Cooling air leaves our drone's hull through four round openings, and each needs a cover that lets the air out and keeps rain from the fan behind. Make 240 a year.

Datum: centre of the opening, on the hull's outer face. The opening is 58 mm in a 1.5 mm skin. The face leans back 4.5° from upright, so it looks slightly upward. The fan's axis is horizontal and passes through the datum; its outlet face is 15.2 mm behind. A soft foam ring, 63 mm outside, 53 mm inside and 6 mm thick, is stuck on that face, and the air path must close against it.

The next opening is 73 mm to one side, and the canopy's edge is 40 mm above the datum. Flow is 60 m³/h, up to 60 °C; the fan gives 275 Pa at that flow, for the whole air path. The cover is white and is seen from outside.

The cover has to seal to a fan that isn't parallel to the hull, and block rain without choking 60 m³/h. One printed PA12 piece does both; a moulding tool for slanted slats and a skewed duct wouldn't pay at 240 a year.

- The plate is 66 x 74 x 2 mm. It leaves 7 mm to its neighbour and covers the 58 mm opening with a wide gluing rim.
- A 57.8 mm spigot centres it. The duct behind is cut parallel to the fan and presses the 6 mm foam in by 1.5 mm.
- The slats are 0.8 mm thick, at 5.6 mm pitch, and fall outward at 40° to the panel's normal. Over their 8 mm depth they drop 6.7 mm along the panel, or 6.1 mm from level because it leans back, more than the 4.6 mm gap between them, so there is no level way in and water runs out.
- In the 55 mm bore the air moves at 0.0167 / 0.00238 = 7 m/s. The slats leave about 0.00128 m² clear, so between them it moves at 0.0167 / 0.00128 = 13 m/s. At about 1.5 velocity heads, and 1.06 kg/m³ at 60 °C, that takes 1.5 x 0.5 x 1.06 x 13² = 134 Pa. It is half of the fan's 275 Pa, and the rest is left for the air path before the fan.

The part in build123d (millimetres):

```python
"""Vent panel. A louvre panel; its -x is up, and its slats overlap and shed rain outward."""

import math
from build123d import *

DOWN = (Align.CENTER, Align.CENTER, Align.MAX)
SIDES = (1, -1)
BAY_Y, VENT_PITCH, VENT_W, VENT_H, VENT_T, VENT_R = 25, 73, 66, 74, 2, 10
VENT_X, VENT_Z, VENT_LEAN, VENT_FRAME, VENT_BORE = 252.2, 420, 4.5, 3, 58
SLATS, SLAT_PITCH, SLAT_LEAN, SLAT_T, VENT_BACK, VENT_SPIGOT = 13, 5.6, 50, 0.8, 1, 6
GLUE = 0.1  # play in a bonded seat
FRAME_Z = 319  # from here to STACK_Z: heights in the drone, which cancel out in FANS
FRAME_T, FRAME_GAP = 1.5, 32
FRAME_TOP = FRAME_Z + FRAME_T
DECK_Z = FRAME_TOP + FRAME_GAP
DECK_TOP = DECK_Z + FRAME_T
STACK = (88, 148, 140)
STACK_X = 135
STACK_Z = DECK_TOP + STACK[2] / 2
FAN_T = 38
FAN_X = 199
DUCT_GAP = 4.5
ALONG = Rot(0, 90, 0)  # lays the fan's z level, pointing out of the hull; its -x is then up
BAYS = [Pos(s * STACK_X, BAY_Y, STACK_Z) * Rot(0, 0, 90 - 90 * s) for s in SIDES]
FAN_YS = (-VENT_PITCH / 2, VENT_PITCH / 2)
FANS = [bay * Pos(FAN_X - STACK_X, y, VENT_Z - STACK_Z) * ALONG for bay in BAYS for y in FAN_YS]
VENTS = [Pos(s * VENT_X, BAY_Y + y, VENT_Z) * Rot(0, 0, 90 - 90 * s) * Rot(0, 90 - VENT_LEAN, 0) for s in SIDES for y in FAN_YS]

with BuildPart() as field:
    with BuildSketch(Plane.XY.offset(VENT_BACK)):
        RectangleRounded(VENT_H - 2 * VENT_FRAME, VENT_W - 2 * VENT_FRAME, VENT_R - VENT_FRAME)
    extrude(amount=VENT_T)
    Cylinder(VENT_BORE / 2 - 1.5, 2 * VENT_SPIGOT)
with BuildPart() as vent:
    with BuildSketch():
        RectangleRounded(VENT_H, VENT_W, VENT_R)
    extrude(amount=VENT_T)
    chamfer(vent.faces().sort_by(Axis.Z)[-1].edges(), 1)
    Cylinder(VENT_BORE / 2 - GLUE, VENT_SPIGOT, align=DOWN)
    with BuildSketch(Plane.XY.offset(-VENT_SPIGOT)):  # the duct that presses into its fan's seal
        Circle(VENT_BORE / 2 - GLUE)
        Circle(VENT_BORE / 2 - 1.5, mode=Mode.SUBTRACT)
    extrude(amount=-20)
    split(bisect_by=Plane(VENTS[0].inverse() * FANS[0]).offset(FAN_T + DUCT_GAP))
    with BuildPart(mode=Mode.SUBTRACT):
        with Locations((0, 0, (VENT_T + VENT_BACK) / 2)), GridLocations(SLAT_PITCH, 0, SLATS, 1):
            Box(SLAT_PITCH * math.sin(math.radians(SLAT_LEAN)) - SLAT_T, VENT_W, 26, rotation=(0, 90 - SLAT_LEAN, 0))
        add(field.part, mode=Mode.INTERSECT)

result = vent.part
```
